Please design the plate that carries three scrubbing brushes. It floats on links, and its weight alone presses the brushes: we want 40 kg or more in all, and what rides on it weighs about 28 kg. It lifts 60 mm.

Origin on the head's swivel axis, forward is −y, in mm:
- Motors at (0, −265) and (±245, −115): spigot 50, four M6 on a 118 circle at 45°.
- Link lugs, 8 thick, welded on top at x = ±85 to ±93, y = −213 to −135.
- M8 water fittings at (−82, −265), (±245, −33) and (0, −160).
- Skirt holders, M5, at (±317, 83) and (±338, 6).
- M6 screws above it are driven from below at (±150, −225) and (±220, 50).
- The drive wheel reaches y = −125. Links beside it reach x = ±108.5 and pass through the plate's level.
- A guard of radius 392 about (0, −32) surrounds it.

Detergent and grit; 300 a year.

Here weight is the function. In 10 mm stainless 304 the plate weighs about 16 kg, which brings the deck to 44 kg; 5 mm would leave it near 36 kg, short of the 40. Stress plays no part: a side motor with its brush, 80 N at 156 mm from the lug, bends it by only a few MPa. The thickness also gives the M8 fittings full threads without nuts.

The outline is laser-cut, and the threads are then drilled and tapped in a jig. Stainless is passivated after welding, so there is no coating for grit to wear off.

A cut-out 232 mm wide lets the wheel and links through. Its front edge at y = −130 stays 5 mm ahead of the tyre with the deck up, and its sides clear the links by 7.5 mm. A 70 mm radius on the widest corners keeps them inside the round guard. Two 20 mm holes pass the front screws and their key; the rear ones are reached past the stepped rear edge.

The part in CadQuery (millimetres):

```python
"""Deck plate."""

from math import cos, radians, sin
import cadquery as cq

SIDES = (1, -1)


def polar(r, angle, centre=(0, 0)):
    return centre[0] + r * cos(radians(angle)), centre[1] + r * sin(radians(angle))


def ring(r, count, start=0, centre=(0, 0)):
    return [polar(r, start + k * 360 / count, centre) for k in range(count)]


def twins(*spots):
    return [(s * u, v) for u, v in spots for s in SIDES]


def both(half):
    """A symmetric outline from its half at +u."""
    return [*half, *[(-p[0], *p[1:]) for p in half[::-1]]]


COVER_POSTS = twins((150, -225), (220, 50))
BRUSHES = [(0, -265), *twins((245, -115))]
NOZZLE_R = 82
NOZZLES = [(-NOZZLE_R, BRUSHES[0][1]), *[(x, y + NOZZLE_R) for x, y in BRUSHES[1:]]]
MANIFOLD_AT = (0, -160)
DECK_T = 10
DECK = both([(100, -375, 70), (372, -170, 70), (366, -40, 20), (326, 112, 10), (270, 112, 10), (230, 10, 30), (116, 10, 20), (116, -130, 6)])
SKIRT_AT, SKIRT_ANGLE = (349, 50), 15
SKIRT_BOLTS = twins((40, -22))


def skirt_bolts():
    return twins(*[polar(u, SKIRT_ANGLE + 90, polar(w, SKIRT_ANGLE, SKIRT_AT)) for u, w in SKIRT_BOLTS])


deck = cq.Workplane("XY").polyline([p[:2] for p in DECK]).close().extrude(DECK_T)
for x, y, r in DECK:
    deck = deck.edges(cq.selectors.NearestToPointSelector((x, y, DECK_T / 2))).fillet(r)

result = (
    deck.faces(">Z").workplane(origin=(0, 0, 0))
    .pushPoints(BRUSHES).hole(50.3)
    .pushPoints([p for centre in BRUSHES for p in ring(59, 4, 45, centre)]).hole(6)
    .pushPoints([*NOZZLES, MANIFOLD_AT]).hole(8)
    .pushPoints(COVER_POSTS[:2]).hole(20)
    .pushPoints(skirt_bolts()).hole(5)
)
```
